The base joins a floor stand to the turning column of a painting robot, and lets the cables in; measure from the centre of its underside, z up, y rearward. The stand offers M12 threads at (±124, ±160) and (±160, ±124) mm and 10 mm dowels at (±174, 0); a reducer output, 150 mm across with ten M10 threads on a 120 mm circle, sits at z = 170 over a 100 mm O-ring that holds grease to be drained, and a 50 mm cable tube rises on the axis. A 146 × 132 mm connector plate closes the rear at y = 245, z = 70, an 84 mm square battery panel the left side at x = -76, y = 196, z = 88, and a 20 mm wide stop block at the rear takes 50 kN sideways at 149 mm radius, besides 2,200 N m of tilt and 1,225 N m of twist; 300 a year.

The shape has to be a stiff hollow post with a cable box grown onto it, and it must survive a 50 kN blow. Ductile iron bends before it cracks, and a sand casting with a core gives post, box and foot in one piece.

The post is a cone with a wall of about 10 mm. Its foot is 24 mm thick at the bolts and 16 between them. Tilt puts only about 1.7 kN on the worst M12, so eight are ample.

The deck under the reducer is 20 mm thick, and its ten screws go in from below, through the open foot. A bore inside the deck leads from a well inside the O-ring to a plug on the left, so grease drains without dismantling.

The stop block lies in a milled slot. Its cheeks take the blow, and the block's screws only keep it in. One dowel hole is a slot, which forgives error in the dowels' spacing.

The part in CadQuery (millimetres):

```python
"""Base."""

import math
import cadquery as cq

X, Y, Z = cq.Vector(1, 0, 0), cq.Vector(0, 1, 0), cq.Vector(0, 0, 1)
STOCK, DRAFT = 3, 1.5  # machining stock and draft of castings
LEAD_IN = 0.5
CAST_EDGE = 2  # the least radius of a casting's outer edges that a hand meets
MARK_WIDTH = 2.2  # an axis is at zero when a gauge blade drops into the grooves on both sides of its seam
PITCH = {4: 0.7, 8: 1.25}
CLEAR = {10: 11, 12: 14}
DRILL_POINT = math.tan(math.radians(90 - 140 / 2)) / 2  # height of the point, in diameters


def across(way, point=(0, 0, 0)):
    """The plane through a point, square to a direction."""
    return cq.Plane(cq.Vector(point), Y if abs(way.x) > 0.9 else X, way)


def polar(radius, angle):
    return radius * math.cos(math.radians(angle)), radius * math.sin(math.radians(angle))


def circle_of(pcd, count, start=0):
    return [polar(pcd / 2, start + 360 * k / count) for k in range(count)]


def spots(way, centre, points):
    return [across(way, centre).toWorldCoords(p) for p in points]


def corners(u, v):
    return [(u, v), (-u, v), (-u, -v), (u, -v)]


def outline(points):
    """A polygon through (u, v) or (u, v, corner radius)."""
    sketch = cq.Sketch().polygon([p[:2] for p in [*points, points[0]]])
    for u, v, radius in (p for p in points if len(p) == 3):
        sketch = sketch.vertices(cq.selectors.NearestToPointSelector((u, v, 0))).fillet(radius).reset()
    return sketch


def spun(points):
    """Revolves a half section of (radius, height) about the z axis."""
    return cq.Workplane("XZ").placeSketch(outline(points)).revolve(360, (0, 0), (0, 1))


def border(part):
    """The edges round the faces of a part that look up."""
    faces = [face for face in part.faces().vals() if face.normalAt().z > 0.5]
    return [e for e in part.edges().vals() if sum(any(e.isSame(other) for other in face.Edges()) for face in faces) == 1]


def pocket(way, point, size, depth=0, over=0):
    """A rectangle of width, height and corner radius, from over above its point to depth below."""
    width, height, corner = size
    sketch = cq.Sketch().rect(width, height).vertices().fillet(corner).reset()
    return cq.Workplane(across(way, point)).workplane(offset=-depth).placeSketch(sketch).extrude(depth + over)


def seat(height, size, depth):
    """A bore on the z axis with a lead-in."""
    r = size / 2
    return spun([(0, -depth), (r, -depth), (r, -LEAD_IN), (r + LEAD_IN, 0), (0, 0)]).translate((0, 0, height))


def stepped(way, points, size, depth, d, deep):
    """Holes of a size and depth, with the deeper hole of their drill."""
    r = size / 2
    room = spun([(0, -deep - DRILL_POINT * d), (d / 2, -deep), (d / 2, -depth), (r, -depth), (r, 0), (0, 0)]).val()
    return cq.Workplane(obj=cq.Compound.makeCompound([room.moved(cq.Location(across(way, p))) for p in points]))


def tapped(way, points, size, depth, drilled=0, fine=0):
    """Threads, with the diameter and full depth of the holes under them."""
    pitch = fine or PITCH[size]
    return stepped(way, points, size, depth, round((size - pitch) * 10 + 0.01) / 10, drilled or depth + 2.5 * pitch)


J1_OUTPUT_D, J1_OUTPUT_HOLES = 150, (120, 10, 18)  # circle, count, first angle
BASE_BOLTS = corners(124, 160) + corners(160, 124)
BASE_DOWELS = circle_of(348, 2)
STOP_BLOCK = (40, 20)
STOP_SCREWS = (10, 30)

FOOT_HALF, FOOT_CORNER, FOOT_PAD, FOOT_WEB = 190, 48, 24, 16
CONE_FOOT, CONE_NECK, CONE_TOP, BASE_HEIGHT, BASE_WALL = 163, 137, 150, 192, 10
J1_FACE, BASE_TROUGH, DECK_UNDERSIDE = 170, 168, 150
BOX_HALF, BOX_BACK, BOX_TOP = 76, 245, 140  # connector box
PANEL_AT = (-BOX_HALF, 196, 88)
PANEL_WINDOW = (68, 62, 7)
PANEL_HOLES = corners(32, 36.5)
PLATE_AT = (0, BOX_BACK, 70)
PLATE_WINDOW = (116, 108, 11)
PLATE_HOLES = [*corners(65, 56), (0, 59.5), (0, -59.5)]
CABLE_TUBE = (50, 3, 153)  # outside, wall, from
J1_STOP_FLOOR, J1_STOP_PAD = 133, (56, 112, 157)  # the pad's half width, back and face
J1_DRAIN, DRAIN_WELL = (2 - CONE_NECK, 0, 159), (-38, 0, J1_FACE)  # under the reducer, inside its O-ring
TRUNK = 23
CLIP_BAND = 2
BASE_BRACKET = (27, 100)
BRACKET_SCREWS = 12
BRACKET_MARGIN = 8
HANGER_AT = cq.Vector(0, -TRUNK / 2 - CLIP_BAND, DECK_UNDERSIDE)  # the bracket that holds the harness on the axis
BASE_EARTH = (-44, 222, 30)  # on a lug behind the connector window

# skin of the casting
h, c = FOOT_HALF, FOOT_HALF - FOOT_CORNER
top = BASE_HEIGHT + STOCK
foot = (
    cq.Workplane(origin=(0, 0, -STOCK))
    .placeSketch(outline([(u, v, 8) for u, v in ((h, -c), (h, c), (c, h), (-c, h), (-h, c), (-h, -c), (-c, -h), (c, -h))]))
    .extrude(FOOT_PAD + 2 + STOCK, taper=2)
)
for plane in ("YZ", "XZ"):  # the foot is lower between its corner pads
    gap = outline([(-92, FOOT_WEB, 6), (92, FOOT_WEB, 6), (108, 30), (-108, 30)])
    foot = foot.cut(cq.Workplane(plane).placeSketch(gap).extrude(200, both=True))
foot = foot.newObject(border(foot)).fillet(CAST_EDGE)

cone = spun([
    (0, 10), (CONE_FOOT + 9, 10), (CONE_FOOT + 9, 14), (CONE_FOOT - 1, 17, 6), (CONE_NECK + 0.5, CONE_TOP, 80), (CONE_NECK - 0.5, top),
    (125, top), (123, BASE_TROUGH, 6), (90, BASE_TROUGH, 4), (87, J1_FACE + 7), (0, J1_FACE + 7),
])
box = (
    cq.Workplane(origin=(0, 0, -STOCK))
    .placeSketch(outline([(-81, 90), (81, 90), (81, BOX_BACK + 5.5, 6), (-81, BOX_BACK + 5.5, 6)]))
    .extrude(BOX_TOP + STOCK, taper=DRAFT)
    .faces(">Z").edges().fillet(2)
)
half, back, face = J1_STOP_PAD
stop_pad = (
    cq.Workplane(origin=(0, 0, 130))
    .placeSketch(outline([(-half, back, 8), (half, back, 8), (half, face, 8), (-half, face, 8)]))
    .extrude(top - 130, taper=DRAFT)
)
zero_pad = (
    cq.Workplane(origin=(0, 0, 95))
    .placeSketch(outline([(-31, -143, 4), (31, -143, 4), (31, -125), (-31, -125)]))
    .extrude(top - 95, taper=DRAFT)
)
skin = foot.union(cone).union(box).union(stop_pad).union(zero_pad)

# core of the casting
core = spun([
    (0, -40), (CONE_FOOT - 11, -40), (CONE_FOOT - 8, -STOCK), (CONE_NECK - BASE_WALL, 155, 10), (84, 155, 5),
    (78, DECK_UNDERSIDE - STOCK), (20, DECK_UNDERSIDE - STOCK), (20, J1_FACE + 7), (18, 200), (0, 200),
])
core = core.union(
    cq.Workplane(origin=(0, 0, 9))
    .placeSketch(outline([(-71, 60), (71, 60), (71, BOX_BACK - 12, 10), (-71, BOX_BACK - 12, 10)]))
    .extrude(BOX_TOP - 18, taper=0.4)
)
core = core.cut(cq.Workplane(origin=(0, 133, 131)).rect(2 * half, 34).extrude(29))  # backs the stop's slot
core = core.cut(  # rib round the drain
    cq.Workplane("YZ", origin=(-CONE_FOOT, 0, 0))
    .placeSketch(outline([(-14, 160), (-10, 148, 5), (10, 148, 5), (14, 160)]))
    .extrude(CONE_FOOT - 70)
)
x, y, z = BASE_EARTH
core = core.cut(
    cq.Workplane("XZ", origin=(0, y + 1.5, 0))
    .placeSketch(outline([(x - 7, 0), (x + 7, 0), (x + 7, z + 7, 6), (x - 7, z + 7, 6)]))
    .extrude(13.5)
)

part = skin.cut(core)

stop_length, stop_width = STOP_BLOCK
machined = [
    # foot
    cq.Workplane(origin=(0, 31, -STOCK)).rect(400, 460).extrude(STOCK),
    # screw seat
    cq.Workplane(origin=(0, 0, DECK_UNDERSIDE - STOCK)).circle(144 / 2).extrude(STOCK),
    # bracket screws
    tapped(-Z, [HANGER_AT + cq.Vector(s * BRACKET_SCREWS, BRACKET_MARGIN - BASE_BRACKET[0], 0) for s in (1, -1)], 4, 10),
    # dowel hole and slot
    stepped(-Z, [(*BASE_DOWELS[0], 0)], 10.1, 10, 10.1 - 0.2, 11),
    pocket(-Z, (*BASE_DOWELS[1], 0), (14, 10.1, 10.1 / 2 - 0.02), 10),
    # rim
    cq.Workplane(origin=(0, 6, BASE_HEIGHT)).rect(290, 312).extrude(STOCK),
    # reducer boss and pilot
    cq.Workplane(origin=(0, 0, J1_FACE + 4)).circle(190 / 2).extrude(STOCK),
    seat(J1_FACE + 4, J1_OUTPUT_D, 4),
    # cable way and tube seat
    cq.Workplane(origin=(0, 0, J1_FACE - 21)).circle(CABLE_TUBE[0] / 2 - CABLE_TUBE[1]).extrude(21),
    seat(J1_FACE, CABLE_TUBE[0], J1_FACE - CABLE_TUBE[2]),
    # reducer screws
    cq.Workplane(origin=(0, 0, J1_FACE - 22)).pushPoints(circle_of(*J1_OUTPUT_HOLES)).circle(CLEAR[10] / 2).extrude(22),
    # drain well
    cq.Workplane(across(Z, DRAIN_WELL)).circle(18 / 2).extrude(-16),
    # bolt seats and bolts
    cq.Workplane(origin=(0, 0, FOOT_PAD)).pushPoints(BASE_BOLTS).circle(28 / 2).extrude(STOCK),
    cq.Workplane().pushPoints(BASE_BOLTS).circle(CLEAR[12] / 2).extrude(FOOT_PAD + 3),
    # connector face, window and plate screws
    cq.Workplane(across(Y, PLATE_AT)).rect(180, 160).extrude(10),
    pocket(Y, PLATE_AT, PLATE_WINDOW, 14),
    tapped(Y, spots(Y, PLATE_AT, PLATE_HOLES), 4, 8),
    # earth
    cq.Workplane(across(Y, BASE_EARTH)).circle(16 / 2).extrude(STOCK),
    tapped(Y, [BASE_EARTH], 4, 7),
    # the slot that keys a stop block, and its two threads
    pocket(
        Y,
        (0, J1_STOP_FLOOR, BASE_HEIGHT - stop_length / 2),
        (stop_width + 0.1, stop_length + 2 * 10.03, 10.03),
        over=J1_STOP_PAD[2] - J1_STOP_FLOOR,
    ),
    tapped(Y, [(0, J1_STOP_FLOOR, BASE_HEIGHT - s) for s in STOP_SCREWS], 8, 13, drilled=15),
    # panel seat, battery window and panel screws
    pocket(-X, PANEL_AT, (87, 87, 7), over=5),
    pocket(-X, PANEL_AT, PANEL_WINDOW, 10),
    tapped(-X, spots(-X, PANEL_AT, PANEL_HOLES), 4, 11),
    # J1 drain
    cq.Workplane(across(-X, J1_DRAIN)).circle(16 / 2).extrude(3),
    tapped(-X, [J1_DRAIN], 10, 11, drilled=90, fine=1),  # M10x1 for a DIN 908 plug
    # zero pad and J1 zero mark
    pocket(-Y, (0, -CONE_NECK - 2, 177), (80, 50, 7), over=3),
    pocket(-Y, (0, -CONE_NECK - 2, 186), (MARK_WIDTH, 18, MARK_WIDTH / 2 - 0.02), 1),
    # clamp holes: hold it on the mill, and lie outside the seals
    cq.Workplane(origin=(0, 0, J1_FACE - 18)).pushPoints(circle_of(212, 4, 45)).circle(8 / 2).extrude(18),
]
for room in machined:
    part = part.cut(room, clean=False)

result = part
```
